- A flat battery holder slides across a robot's deck like a drawer. This part ends its travel and holds it home through a hook-and-loop pad.
- Datum: the deck's top face, on the holder's centreline.
- Deck: 3 mm acrylic with one slot, 12.4 x 3.4 mm, its long side across the travel.
- Pad: 24 mm wide, 10 mm high, 2 mm thick when mated, centred 6.5 mm up. It needs a flat backing over its whole area.
- Holder: end face 62 mm wide and 13 mm high.
- Loads, at the pad's middle: 10 N pull when the holder is freed, 20 N push when it is slid in by hand.
- Quantity: 100 a year.

The pad sets the face: 26 x 13 mm leaves 1 mm at each side of it and 1.5 mm above and below. Anything larger would add nothing to the grip.

The deck is acrylic, so I cut this from 3 mm acrylic too and cement it in. It needs no screws, and the laser makes it in one pass. A 12 mm tab, one sheet deep, fills the slot with 0.2 mm of play at each end for the cement, and its chamfered tip finds the slot easily. The top corners have a 1.5 mm radius.

The 20 N push is the worst load. At 6.5 mm up it gives 130 N mm. Even if only the tab's root of 12 x 3 mm carried it, the stress would be 130 / 18 = 7 MPa, and the cemented foot on both sides of the tab shares it.

The model, in OpenSCAD:

```openscad
// Holder stop. Stands on the deck and carries the cell holder's pad.
// Drawn lying flat: y is the height above the deck's top face, z the thickness.

$fn = 96;

SHEET = 3;
TAB_LEAD = 0.5;
TAB = 12;
WINDOW_R = 1.5;
HOLDER_STOP = [26, 13];
eps = 0.01;

// A tab that stands one sheet high on the x axis, with lead-in chamfers.
// Its root reaches eps below the axis, into the plate that carries it.
module tab_outline(width) {
    polygon([
        [-width / 2, -eps],
        [width / 2, -eps],
        [width / 2, SHEET - TAB_LEAD],
        [width / 2 - TAB_LEAD, SHEET],
        [-width / 2 + TAB_LEAD, SHEET],
        [-width / 2, SHEET - TAB_LEAD]
    ]);
}

// The plate's face, with its two top corners rounded.
module face() {
    hull() {
        translate([-HOLDER_STOP[0] / 2, 0])
            square([HOLDER_STOP[0], HOLDER_STOP[1] - WINDOW_R]);
        for (side = [-1, 1])
            translate([side * (HOLDER_STOP[0] / 2 - WINDOW_R), HOLDER_STOP[1] - WINDOW_R])
                circle(r = WINDOW_R);
    }
}

module stop() {
    linear_extrude(height = SHEET)
        union() {
            face();
            rotate(180) tab_outline(TAB);
        }
}

stop();
```
